This piece is the fixed end of a flooded thruster motor and carries its core, in salt water at 100 m; 3,000 are needed a year. Measured forward from the bracket's face, it takes four M4 screws on a 30 mm circle, a 608 bearing (22 × 7 mm) at 4 mm with a DIN 472 ring behind it, a core of 17 mm bore from 19 to 69 mm with a 2 × 2 × 20 mm key, and a 15 mm bearing bore from 74 to 79 mm, while a 10 mm shaft turns inside and a 50 mm rotor tube starts at 11 mm. It holds 195 N of thrust either way and 3.4 N m, and lets three 4.4 mm leads in 7 mm rubber grommets, their sealing band 3.2 mm long when free, out rearward on a 36 mm circle, 25° apart. Seen from the front, the middle lead is 15° anticlockwise from the key and midway between two screws. Epoxy, cast from the flange's front face to 73 mm, embeds the core and fills the lead passages down to the grommets.

Both bearings and the core must share one axis, so flange and post are one piece of 6061-T6, turned from both ends and anodised. A separate post would put a joint between the bearing seats.

The flange is 10.5 mm thick, which leaves 0.5 mm to the turning tube. The 608's seat runs to 11 mm, so a 25 mm boss rises to 13 mm and leaves 2 mm of metal behind the bearing's shoulder. The retaining ring's groove wall sees 195 N on 35 mm², or 5.5 MPa.

The post's 11.5 mm bore clears the shaft by 0.75 mm. Its core seat is 16.97 mm, for a bonded slip fit, and the wall under the keyway is 1.5 mm.

Each lead gets a 6.8 mm gland, 4 mm deep, which squeezes the grommet and stops it on a step to a 6.3 mm passage. The M4 threads are blind, so water cannot pass along them.

The model, in build123d:

```python
"""Base."""

import math
from build123d import *

BODY_D = 50
BASE_L = 10.5
END_CHAMFER_L, END_FACE_D = 3, 44.5
SEAM_EDGE = 0.2
LEAD_IN, SMALL_LEAD_IN, ROOT_R = 0.5, 0.3, 0.4
THREAD_DEPTH = 6
PILOT_DEPTH = 8.2
DRILL_POINT = 118
REAR_BEARING_D = 22
REAR_BEARING_L = 7
FRONT_BORE = 15
FRONT_BEARING_L = 5
BEARING_PRESS = 0.01
REAR_BEARING_AT, FRONT_BEARING_AT = 4, 74
REAR_SEAT_D = REAR_BEARING_D - BEARING_PRESS
REAR_SHOULDER_AT = REAR_BEARING_AT + REAR_BEARING_L
FRONT_SHOULDER_AT = FRONT_BEARING_AT + FRONT_BEARING_L
RING_GROOVE_D = 23
RING_GROOVE_W = 1.1
RING_GROOVE_AT = REAR_BEARING_AT - RING_GROOVE_W
CORE_BORE = 17
CORE_AT = 19
POTTED_TO = 73
LEAD_CIRCLE = 36
LEAD_STEP = 25
LEADS_TURN = 105
PASSAGE_D, GLAND_D, GLAND_DEPTH, GLAND_SINK_D = 6.3, 6.8, 4, 7.2
MOUNT_CIRCLE, MOUNT_HOLES, MOUNT_TURN = 30, 4, LEADS_TURN - 45
MOUNT_THREAD, MOUNT_PITCH, MOUNT_SINK_D = 4, 0.7, 4.6
BOSS_D, BOSS_L, SHOULDER_D = 25, 2.5, 20
BASE_BORE, RELIEF_D, RELIEF_L = 11.5, 18, 0.5
CORE_SEAT_D, UNDERCUT_D, UNDERCUT_L = CORE_BORE - 0.03, 16.4, 1.5  # 0.03 to 0.12 of play for the bond
JOURNAL_D = FRONT_BORE - 0.04  # anodising takes up half of this play
KEY_W, KEY_L, KEY_AT, KEYWAY_DEPTH = 2, 20, 32, 1.2  # DIN 6885 A
BOSS_END_AT = BASE_L + BOSS_L
JOURNAL_AT, POST_END_AT = POTTED_TO + SMALL_LEAD_IN, FRONT_SHOULDER_AT
KEYWAY_FLOOR = CORE_SEAT_D / 2 - KEYWAY_DEPTH
PHASES = {  # teeth in the order of winding, the crossover's way round and station, the lead's place in the row
    "U": ((1, 0, 6, 7), -1, 12.1, -1),
    "V": ((2, 3, 8, 9), 1, 14.9, 0),
    "W": ((4, 5, 11, 10), 1, 13.5, 1),
}
STANDING = (Align.CENTER, Align.CENTER, Align.MIN)


def rim(part, d, z):
    """The round edges of that diameter about the axis at that height."""
    circles = part.edges().filter_by(GeomType.CIRCLE)
    return [e for e in circles if abs(2 * e.radius - d) < 1e-4 and (e.arc_center - Vector(0, 0, z)).length < 1e-4]


def polar(r, degrees, z=0):
    return Vector(r, 0, z).rotate(Axis.Z, degrees)


def point_length(d, angle=DRILL_POINT):
    return d / 2 / math.tan(math.radians(angle / 2))


def blind_thread(d, pitch, sink_d):
    """What a countersunk, blind tapped hole takes away below z = 0."""
    core = d - pitch
    with BuildPart(mode=Mode.PRIVATE) as hole:
        with BuildSketch(Plane.XZ):
            Polygon((0, 0), (0, -PILOT_DEPTH - point_length(core)), (core / 2, -PILOT_DEPTH), (core / 2, -THREAD_DEPTH),
                    (d / 2, -THREAD_DEPTH), (d / 2, (d - sink_d) / 2), (sink_d / 2, 0), align=None)
        revolve(axis=Axis.Z)
    return hole.part


def lead_turn(place):
    return LEADS_TURN + place * LEAD_STEP


def lead_spots(z=0):
    """Where the leads of U, V and W run through the base."""
    return [polar(LEAD_CIRCLE / 2, lead_turn(place), z) for *_, place in PHASES.values()]


def key_plane():
    """The floor of the keyway."""
    return Plane((0, KEYWAY_FLOOR, KEY_AT), x_dir=(0, 0, 1), z_dir=(0, 1, 0))


with BuildPart() as base:
    with BuildSketch(Plane.XZ):
        Polygon((0, 0), (END_FACE_D / 2, 0), (BODY_D / 2, END_CHAMFER_L),  # the rear chamfer repeats the one at the motor's front end
                (BODY_D / 2, BASE_L), (BOSS_D / 2, BASE_L), (BOSS_D / 2, BOSS_END_AT),
                (SHOULDER_D / 2, BOSS_END_AT), (SHOULDER_D / 2, CORE_AT),
                (UNDERCUT_D / 2, CORE_AT), (UNDERCUT_D / 2, CORE_AT + UNDERCUT_L), (CORE_SEAT_D / 2, CORE_AT + UNDERCUT_L),
                (CORE_SEAT_D / 2, JOURNAL_AT), (JOURNAL_D / 2, JOURNAL_AT), (JOURNAL_D / 2, POST_END_AT), (0, POST_END_AT), align=None)
    revolve(axis=Axis.Z)
    # Rear bearing's seat and its ring's groove; the relief keeps the shoulder off the seal and the inner ring
    Hole(BASE_BORE / 2)
    Cylinder(REAR_SEAT_D / 2, REAR_SHOULDER_AT, align=STANDING, mode=Mode.SUBTRACT)
    Cylinder(RELIEF_D / 2, REAR_SHOULDER_AT + RELIEF_L, align=STANDING, mode=Mode.SUBTRACT)
    with Locations((0, 0, RING_GROOVE_AT)):
        Cylinder(RING_GROOVE_D / 2, RING_GROOVE_W, align=STANDING, mode=Mode.SUBTRACT)
    chamfer(rim(base, REAR_SEAT_D, 0) + rim(base, JOURNAL_D, POST_END_AT), LEAD_IN)
    chamfer(rim(base, BASE_BORE, POST_END_AT) + rim(base, CORE_SEAT_D, JOURNAL_AT), SMALL_LEAD_IN)
    chamfer(rim(base, BODY_D, BASE_L), SEAM_EDGE)
    fillet(rim(base, BOSS_D, BASE_L) + rim(base, SHOULDER_D, BOSS_END_AT) + rim(base, JOURNAL_D, JOURNAL_AT), ROOT_R)
    # Threads for the vehicle's bracket
    with PolarLocations(MOUNT_CIRCLE / 2, MOUNT_HOLES, MOUNT_TURN), Locations(Rot(180, 0, 0)):
        add(blind_thread(MOUNT_THREAD, MOUNT_PITCH, MOUNT_SINK_D), mode=Mode.SUBTRACT)
    # A passage and a gland for each lead
    with Locations(*lead_spots()), Locations(Rot(180, 0, 0)):
        Hole(PASSAGE_D / 2, BASE_L)
        CounterSinkHole(GLAND_D / 2, GLAND_SINK_D / 2, GLAND_DEPTH, 90)
    # The keyway takes the core's torque
    with BuildSketch(key_plane()):
        SlotOverall(KEY_L, KEY_W)
    extrude(amount=KEY_W, mode=Mode.SUBTRACT)

result = base.part
```
